The elbow box of a grinding robot has a window in its side wall, through which a belt is tensioned. In service the window must be shut against dust, and the cable trunk from the upper arm plugs in at the same place.

All positions are from the window's centre, seen from outside with the wrist to the right:

- Window 106 × 68 mm. Round it is a flat seat with six M4 threads, in three columns 58 apart and two rows 78 apart.
- A 1 mm rubber gasket goes under the part.
- The socket's centre lies 1 to the right and 7 up. Its body, 80 × 34, reaches inward; its flange is fixed by four M4 screws on 103 × 32, driven from outside.
- Fitters push and pull the plug by hand.
- There is no reaching behind the part once it is on.
- 300 a year.

One flat plate can do both jobs: close the window and hold the socket. I make it 126 × 88 mm, which gives a 10 mm border round the window for gasket and screws, with six Ø4.5 holes over the box's threads.

The socket decides the thickness. Nobody can hold a nut behind the plate, so its four M4 threads are cut in the plate itself. In 4.76 mm of S235 they have nearly seven pitches, more than their own diameter. That thickness also keeps the plate flat on its gasket when someone pulls the plug.

The cutout is 82 × 35, which leaves 1 mm of play at each end of the socket's body and half that above and below. It sits 7 mm above the middle with its threads.

The outline and openings are cut by laser, the threads are tapped in a jig, and the plate is zinc plated.

The model, in build123d:

```python
"""Elbow plate. Carries the trunk's socket, and closes the window through which belt 4 is set.

The origin is the window's centre, on the face that lies on the gasket; z points outward, x away from the wrist and y down.
So the socket, 1 to the right and 7 up on the robot, stands here at (-1, -7).
"""

import math
from typing import NamedTuple
from build123d import *

MID_SHEET = 4.76
PITCH = {3: 0.5, 4: 0.7, 5: 0.8, 6: 1, 8: 1.25, 10: 1.5, 12: 1.75}
TAP_DRILL = {3: 2.5, 4: 3.3, 5: 4.2, 6: 5, 8: 6.8, 10: 8.5, 12: 10.2}
CLEAR = {3: 3.4, 4: 4.5, 5: 5.5, 6: 6.6, 8: 9, 10: 11, 12: 13.5}
COUNTERBORE = {4: 8, 5: 10, 6: 11, 8: 14, 10: 18, 12: 20}
DRILL_POINT = 140
MARK_D, MARK_DEPTH = 4, 5  # a pair of holes across each joint takes a two-pin gauge at the axis's zero
WINDOW_AT, WINDOW_SIZE, WINDOW_RIM = (-94, 134), (106, 68), 10  # in the far wall, over belt 4
TRUNK_AT = (-95, 141)
TRUNK_PITCH = (103, 32)
TRUNK_CUTOUT = (82, 35)


def tan(angle):
    return math.tan(math.radians(angle))


def corners(size, centre=(0, 0)):
    return [(centre[0] + u * size[0] / 2, centre[1] + v * size[1] / 2) for u, v in ((1, 1), (-1, 1), (-1, -1), (1, -1))]


def spot(side, level, u, v):
    """A point of a face that looks toward side ("+X" to "-Z"); u and v are the other two coordinates."""
    return Vector({"X": (level, u, v), "Y": (u, level, v), "Z": (u, v, level)}[side[1]])


def face_plane(side, level, u=0, v=0):
    return Plane(spot(side, level, u, v), x_dir=spot(side, 0, 1, 0), z_dir=spot(side, int(side[0] + "1"), 0, 0))


def places(holes):
    return [face_plane(holes.side, holes.level, *point).location for point in holes.points]


def revolved(profile):
    """A solid about z through (radius, z) points."""
    with BuildPart() as part:
        with BuildSketch(Plane.XZ):
            Polygon(*profile, align=None)
        revolve(axis=Axis.Z)
    return part.part


def point_length(d):
    return d / 2 / tan(DRILL_POINT / 2)


class Tapped(NamedTuple):
    """Threads of a size and depth; a blind one is drilled three pitches deeper."""

    side: str
    level: float
    points: list
    size: int
    depth: float
    through: bool = False

    @property
    def drilled(self):
        return self.depth + (0 if self.through else 3 * PITCH[self.size])

    def tool(self):
        r, core = self.size / 2, TAP_DRILL[self.size] / 2
        tip = [(0, -self.depth)] if self.through else [(core, -self.depth), (core, -self.drilled), (0, -self.drilled - point_length(2 * core))]
        return revolved([(0, 0), (r, 0), (r, -self.depth), *tip])


class Drilled(NamedTuple):
    """Plain holes from the face that a head bears on, with a counterbore or spot face above it."""

    side: str
    level: float
    points: list
    d: float
    depth: float
    sunk: float = 0
    height: float = 0
    reamed: bool = False

    def tool(self):
        r = self.d / 2
        top = [(0, self.height), (self.sunk / 2, self.height), (self.sunk / 2, 0)] if self.sunk else [(0, 0)]
        return revolved([*top, (r, 0), (r, -self.depth), (0, -self.depth - point_length(self.d))])


def bolt_holes(side, level, points, size, depth, height=0):
    return Drilled(side, level, points, CLEAR[size], depth, COUNTERBORE[size] if height else 0, height)


class Port(NamedTuple):
    """A tapped cross hole, drilled in a jig along -z of its place."""

    place: Location
    size: int
    depth: float
    drilled: float

    def tool(self):
        r, core = self.size / 2, TAP_DRILL[self.size] / 2
        return revolved([(0, 1), (r, 1), (r, -self.depth), (core, -self.depth), (core, -self.drilled), (0, -self.drilled - core / tan(59))])


class Mark(NamedTuple):
    """A mastering hole, drilled in a jig along -z of its place."""

    place: Location

    def tool(self):
        r = MARK_D / 2
        return revolved([(0, 2), (r, 2), (r, -MARK_DEPTH), (0, -MARK_DEPTH - r / tan(59))])


def machine(*features):
    """Cuts faces, seats and holes into the part that is being built."""
    for feature in features:
        tool = feature.tool()
        with Locations(*([feature.place] if isinstance(feature, (Port, Mark)) else places(feature))):
            add(tool, mode=Mode.SUBTRACT)


ELBOW_PLATE_SIZE = [size + 2 * WINDOW_RIM for size in WINDOW_SIZE]
ELBOW_PLATE_POINTS = [(x * (WINDOW_SIZE[0] + WINDOW_RIM) / 2, y * (WINDOW_SIZE[1] + WINDOW_RIM) / 2) for x in (-1, 0, 1) for y in (-1, 1)]
TRUNK_OFFSET = (TRUNK_AT[0] - WINDOW_AT[0], WINDOW_AT[1] - TRUNK_AT[1])  # seen from outside
ELBOW_PLATE_HOLES = bolt_holes("+Z", MID_SHEET, ELBOW_PLATE_POINTS, 4, MID_SHEET)
TRUNK_THREADS = Tapped("+Z", MID_SHEET, corners(TRUNK_PITCH, TRUNK_OFFSET), 4, MID_SHEET, True)

with BuildPart() as part:
    with BuildSketch():
        RectangleRounded(*ELBOW_PLATE_SIZE, 5)
        with Locations(TRUNK_OFFSET):
            RectangleRounded(*TRUNK_CUTOUT, 2, mode=Mode.SUBTRACT)
    extrude(amount=MID_SHEET)
    machine(ELBOW_PLATE_HOLES, TRUNK_THREADS)

result = part.part
```
